This housing holds a frameless motor over a hollow strain wave reducer in a robot's shoulder. Heights count upward from the reducer's top face.

- Reducer: 142 mm outside, with a recess of 118 mm, 3 mm deep. Twelve M5 on a 132 mm circle, 15° off the zero line, pass through reducer and housing into the arm, whose ledge is 8 mm up; the arm's bore above it is 119 mm. Two M3 at 0° and 150° on that circle hold the drive together on the bench.
- Stator: 104 mm across, 45 mm long, from height 23; windings, 98.4 mm across, stand out 6 mm at each end and need 2 mm of air.
- Lower bearing: 58 × 7 mm, from height 8. Shaft seal: 55 × 6 mm, below it.
- End shield: at height 79, on a 104.034 mm pilot, six M3 on 111 mm. It carries the rotor's upper bearing.
- Grease must pass from the arm's port, on the −Y side at x = −3 mm, into the housing at height 3 and on into the reducer.
- The reducer tolerates 0.02 mm off centre in all. Joint torque peaks at 280 N·m.
- 300 a year.

Everything here is concentric, so the housing is turned from 6061 tube, which also leads the stator's heat outward. Its spigot, 1.5 mm high, fits the reducer's recess with 0.006 mm of play, and the bearing seat has the same. Both should be finished in one chucking, since their error goes straight into the reducer: with the can gripped, a hooked bar reaches the seat through the 54 mm hole under it. The end shield's bore, 104.04 mm, centres the rotor's upper bearing, also with 0.006 mm of play. It is turned from the other end, and must first be set true to the seat with a dial gauge. The seat's 3 mm land shows the centre but hardly a tilt, which would carry the end shield off centre 68 mm higher up. So the flange's underside is faced in the first chucking too, and is then clamped against a ring that has been faced on the lathe.

Only the lowest 3 mm of the bearing seat centres. Above that it opens to 58.05 mm, to hold glue.

The 8 mm flange lies between reducer and arm and passes on the joint torque: 280 / 0.066 / 12 = 354 N per screw, by friction. The can is 118 mm outside, with a 7 mm wall that takes the end shield's M3 threads. The stator rests on a 0.8 mm ledge, and the floor lies 2 mm under the windings. Beside them, the 102.5 mm bore under the ledge leaves (102.5 − 98.4) / 2 = 2.05 mm of air. A 1 mm ledge would make that bore 102 mm and leave only 1.8 mm, 0.2 mm too little.

Two crossing 2.5 mm drillings lead grease through the flange and out under the spigot.

CAD program (CadQuery, mm):

```python
"""J1 motor housing. Z = 0 is the reducer's seat, 43 mm under the top face from which the brief counts; the zero line is +X."""

import math
import cadquery as cq

PITCH = {3: 0.5}
CLEAR = {3: 3.4, 5: 5.5}
LEAD_IN = 0.5
SNUG, SNUG_LAND = 0.006, 3

INPUT_SEAL_W = 6
REGISTER = 1.5  # the motor housing's spigot in the flexspline's brim
STATOR_SEAT = 23
WINDING = 6
WINDING_GAP, SHIELD_PILOT = 2, 3  # air between the end turns and earthed metal; how far the end shield enters the housing

# size 32, bearings 6809
flange, race = 142, 118
spline_h, race_h, brim_h, flange_h = 15, 24, 4, 8
outer_circle, screw = 132, 5
can, stator, stack = 118, 104, 45
journal, bearing = 45, 58

base = spline_h + race_h + brim_h
low_bearing = base + INPUT_SEAL_W + 2
iron = base + STATOR_SEAT
top = iron + stack + WINDING + WINDING_GAP + SHIELD_PILOT
input_seal = journal + 10

GREASE_X, GREASE_D = -3, 2.5


def circle_of(d, count, start=0):
    return [(d / 2 * math.cos(a), d / 2 * math.sin(a)) for a in (math.radians(start + 360 * k / count) for k in range(count))]


holding_screws = circle_of(outer_circle, 12)[:6:5]  # unevenly spaced: their heads let the drive into its casting one way only
can_screws = circle_of((can + stator) / 2, 6)
outer_screws = circle_of(outer_circle, 12, 15)


def chamfered(points):
    """Points (diameter, z); a third number breaks that corner."""
    out = []
    for before, point, after in zip(points[-1:] + points[:-1], points, points[1:] + points[:1]):
        here = cq.Vector(point[0] / 2, point[1])
        if len(point) == 2:
            out.append(point)
            continue
        for other in (before, after):
            end = here + (cq.Vector(other[0] / 2, other[1]) - here).normalized() * point[2]
            out.append((round(2 * end.x, 3), round(end.y, 3)))
    return out


def housing_section():
    """The bearing's seat centres by its lowest land, and is a little wider above it for the glue. The stator's ledge is narrow, to leave WINDING_GAP beside the windings too."""
    lip, shoulder, step = base + INPUT_SEAL_W, iron - WINDING - WINDING_GAP, base + flange_h
    return [(input_seal, base - REGISTER, LEAD_IN), (race - SNUG, base - REGISTER, LEAD_IN), (race - SNUG, base), (flange - 0.02, base, LEAD_IN),
            (flange - 0.02, step, LEAD_IN), (can, step), (can, top, LEAD_IN),
            (stator + 0.04, top, LEAD_IN), (stator + 0.04, iron), (stator - 1.5, iron), (stator - 1.5, shoulder),
            (bearing + 0.05, shoulder, LEAD_IN), (bearing + 0.05, low_bearing + SNUG_LAND + 0.5), (bearing + SNUG, low_bearing + SNUG_LAND), (bearing + SNUG, low_bearing),
            (bearing - 4, low_bearing), (bearing - 4, lip), (input_seal, lip)]


housing = (
    cq.Workplane("XZ")
    .polyline([(d / 2, z) for d, z in chamfered(housing_section())])
    .close()
    .revolve(360, (0, 0, 0), (0, 1, 0))
)

# reducer screws and holding screws
flange_face = cq.Workplane("XY", origin=(0, 0, base))
housing = housing.cut(flange_face.pushPoints(outer_screws).circle(CLEAR[screw] / 2).extrude(flange_h))
housing = housing.cut(flange_face.pushPoints(holding_screws).circle(CLEAR[3] / 2).extrude(flange_h))

# end shield: M3, tapped 8 deep
top_face = cq.Workplane("XY", origin=(0, 0, top))
housing = housing.cut(top_face.pushPoints(can_screws).circle(3 / 2).extrude(-8))
housing = housing.cut(top_face.pushPoints(can_screws).circle((3 - PITCH[3]) / 2).extrude(-(8 + 2 * PITCH[3])))

# grease way, through the motor's flange into the reducer
housing = housing.cut(
    cq.Workplane("XZ", origin=(GREASE_X, -flange / 2, base + 3)).circle(GREASE_D / 2).extrude(-18)
)
housing = housing.cut(
    cq.Workplane("XY", origin=(GREASE_X, 16 - flange / 2, base - REGISTER)).circle(GREASE_D / 2).extrude(3 + REGISTER)
)

result = housing
```
